This rib lies under a sloping ridge of a robot's roof, where two flat clear panels meet. Two a year.

Datum: the ridge's upper end, measuring down the ridge, 217.3 mm long. Looking down it from the top, the corner panel is on the right and the end panel on the left. The two faces turn 15.7 degrees from each other.

At the top the rib meets two others: its edge must follow a line at 41.5 degrees to the ridge in the corner face, and 56.5 degrees in the end face. At the foot it stands on wall edges at 63.3 and 67 degrees to the ridge. All these neighbours are steel.

M6 panel screws run 16 mm from the ridge: at 80, 135 and 190 mm in the corner face, at 25, 80, 135 and 190 mm in the end face. They are driven from outside with the roof closed.

An opponent may rest 300 N on the ridge.

Both panels need a flat seat at their own angle, and one strip folded by 15.7 degrees gives both. It is laser-cut from 3 mm S235 with all its slanting ends, then bent once on the brake with a 3 mm inside radius.

Each leg is 28 mm wide. With the screws 16 mm from the ridge, an M6 weld nut still has over 5 mm of steel beside it for its weld. The 8 mm holes take the nuts' pilots, and are spotted through the panels and drilled once the frame is welded.

The ends follow the given lines, so neighbouring ribs meet mitre to mitre. The fold itself stops 4 mm short of each corner; the weld fills that gap.

The worst place for the 300 N is over the pair of holes at 135 mm: 300 x 135 x 82 / 217 = 15.3 N m. The shallow V has a section of about 80 mm³ there, at its lower edges: 191 MPa against 235, before the panels help.

CAD program (build123d, mm):

```python
"""Right hip rib."""

import math
from build123d import *

SIDE_X, SIDE_Y, SIDE_Z = 155, 425, 280  # waist, at the end of a window
END_X, END_Y, END_Z = 445, 185, 180  # waist, at the end of an end wall
DECK_X, DECK_Y, DECK_Z = 285, 100, 300  # corner of the deck's flat middle
BOTTOM = 30  # lower edge of the walls
RIB_W, RIB_T, RIB_R = 28, 3, 3  # each leg of a folded rib
RIB_SETBACK = 4  # the fold ends this far from a corner, which the weld fills
RIB_SCREW = 16  # ridge to the row of screws
HIP_END_SCREWS = (25, 80, 135, 190)
HIP_CORNER_SCREWS = HIP_END_SCREWS[1:]
NUT_HOLE = {6: 8, 8: 10.5, 10: 12.5}
SIDE, END, DECK = Vector(SIDE_X, SIDE_Y, SIDE_Z), Vector(END_X, END_Y, END_Z), Vector(DECK_X, DECK_Y, DECK_Z)


def flip(point, sx=1, sy=1):
    return Vector(sx * point.X, sy * point.Y, point.Z)


def face_plane(a, b, c):
    """The plane of a face: origin a, x toward b, c on the +y side."""
    return Plane(a, b - a, (b - a).cross(c - a))


def outward(a, b, c):
    normal = face_plane(a, b, c).z_dir
    return normal if normal.dot(a - Vector(0, 0, BOTTOM)) > 0 else -normal


def angle_at(a, b, c):
    return (b - a).get_angle(c - a)


END_FACE = (flip(END, 1, -1), END, DECK)


def rib_tangent(fold):
    return (RIB_R + RIB_T) * math.tan(math.radians(fold / 2))


def rib_leg(length, fold, start, end):
    """A leg's outline, x along the ridge and y away from it. Its ends are cut at the angles start and end."""
    def cut(angle):
        slope = math.tan(math.radians(angle))
        if angle < 85:
            return [(RIB_SETBACK, rib_tangent(fold)), (RIB_SETBACK, RIB_SETBACK * slope), (RIB_W / slope, RIB_W)]
        return [(RIB_SETBACK, rib_tangent(fold)), (RIB_W / slope if angle > 95 else RIB_SETBACK, RIB_W)]
    return [(length - x, y) for x, y in cut(end)] + cut(start)[::-1]


def folded_rib(length, fold, first, second, first_screws=(), second_screws=(), hand=1):
    """A strip folded along x to lie under a ridge. The first leg's outer face is z = 0; hand -1 is the mirrored piece."""
    other = Plane((0, 0, 0), (1, 0, 0), (0, math.sin(math.radians(fold)), -math.cos(math.radians(fold))))
    with BuildPart() as rib:
        for plane, ends, screws, way in ((Plane.XY, first, first_screws, -1), (other, second, second_screws, 1)):
            with BuildSketch(plane):
                Polygon(*rib_leg(length, fold, *ends), align=None)
                for x in screws:
                    with Locations((x, RIB_SCREW)):
                        Circle(NUT_HOLE[6] / 2, mode=Mode.SUBTRACT)
            extrude(amount=way * RIB_T)
        with BuildSketch(Plane.XZ.offset(-rib_tangent(fold))):
            with Locations((length / 2, -RIB_T / 2)):
                Rectangle(length - 2 * RIB_SETBACK, RIB_T)
        revolve(axis=Axis((0, rib_tangent(fold), -RIB_R - RIB_T), (1, 0, 0)), revolution_arc=fold)
        if hand < 0:
            mirror(about=Plane.XZ, mode=Mode.REPLACE)
    return rib.part


CORNER_OUT = outward(SIDE, END, DECK)
END_OUT = outward(*END_FACE)
CORNER_MITRE, END_MITRE = angle_at(DECK, SIDE, END) / 2, angle_at(DECK, END, flip(DECK, 1, -1)) / 2
HIP_RIB = dict(length=(END - DECK).length, fold=CORNER_OUT.get_angle(END_OUT), first_screws=HIP_CORNER_SCREWS, second_screws=HIP_END_SCREWS,
               first=(CORNER_MITRE, angle_at(END, DECK, SIDE)), second=(END_MITRE, angle_at(END, DECK, flip(END, 1, -1))))

result = folded_rib(**HIP_RIB, hand=-1)
```
